At the top of each side of a bedside chest, one rail closes the frame under the top board. It joins posts 18 mm wide whose faces are 230 mm apart, flush with them on both sides. The board rests on it, 18 mm above the rail's underside. Against that underside bears the upper end of a diagonal brace, 18 mm wide, glued and nailed on from the rear post to about 77 mm from the rail's middle.

Two things meet its inner face, both 18 mm high. Counting from the rail's middle, a front rail covers the face from 115 to 70 mm toward the front. From there to the rear post runs a bar 70 mm wide, to which the top board is fastened.

Half the load on the top, 100 N, may rest on this rail. Left and right sides should use the same piece: 10,000 a year, indoors.

An 18 x 18 mm section, 230 mm long, is what the neighbours leave. Planed pine is strong enough: 100 N at the middle gives 100 x 230 / 4 = 5,750 Nmm, and the bored section has about 915 mm³, so 6.3 MPa.

Each end has one 6 mm dowel hole, at mid-height and 21 mm deep. Two holes would leave only about 2 mm of wood around each. One is enough here, because the bar and the top board keep the rail from turning.

The inner face has three 8 mm holes, 12 mm deep, which leave 6 mm behind them. They lie at the middle and 78 mm each way. One takes the front rail and two take the bar. As the pattern is symmetrical, turning the rail end for end makes it fit the other side. The strip is sawn to length and bored in a jig.

The model, in FreeCAD:

```python
"""Top side rail."""

import FreeCAD as App
import Part
from FreeCAD import Vector

DEPTH = 280
POST_W = 18
POST_D = 25
RAIL_H = 18
RAIL_R = 1
RAIL_D = 16  # rear cross rails and runners come from one strip
FRONT_RAIL_D = 70  # front rails and kickers come from another
SPAN = DEPTH - 2 * POST_D
DOWEL_L, DOWEL_ROOM = 30, 2
CROSS_DOWEL, CROSS_SEAT = 8, 12  # diameter, and depth in the post or side rail
SIDE_DOWEL = 6
SIDE_SEAT = 11
SIDE_BORE = DOWEL_L - SIDE_SEAT + DOWEL_ROOM
RAIL_Y = DEPTH / 2 - FRONT_RAIL_D + RAIL_D / 2
KICKER_DOWELS = (0, RAIL_Y)


def strip(length, width, height, radius=RAIL_R):
    """Planed stock along x with eased edges, centred on the origin."""
    stock = Part.makeBox(length, width, height, Vector(-length / 2, -width / 2, -height / 2))
    long_edges = [e for e in stock.Edges if e.BoundBox.XLength > length / 2]
    return stock.makeFillet(radius, long_edges)


seats = (-RAIL_Y, *KICKER_DOWELS)

piece = strip(SPAN, POST_W, RAIL_H).translated(Vector(0, 0, RAIL_H / 2))
side_holes = [
    Part.makeCylinder(SIDE_DOWEL / 2, SIDE_BORE, Vector(end * SPAN / 2, 0, RAIL_H / 2), Vector(-end, 0, 0))
    for end in (-1, 1)
]

cross_holes = [
    Part.makeCylinder(CROSS_DOWEL / 2, CROSS_SEAT, Vector(x, POST_W / 2, RAIL_H / 2), Vector(0, -1, 0))
    for x in seats
]

result = piece.cut(side_holes + cross_holes)
Part.show(result)
```
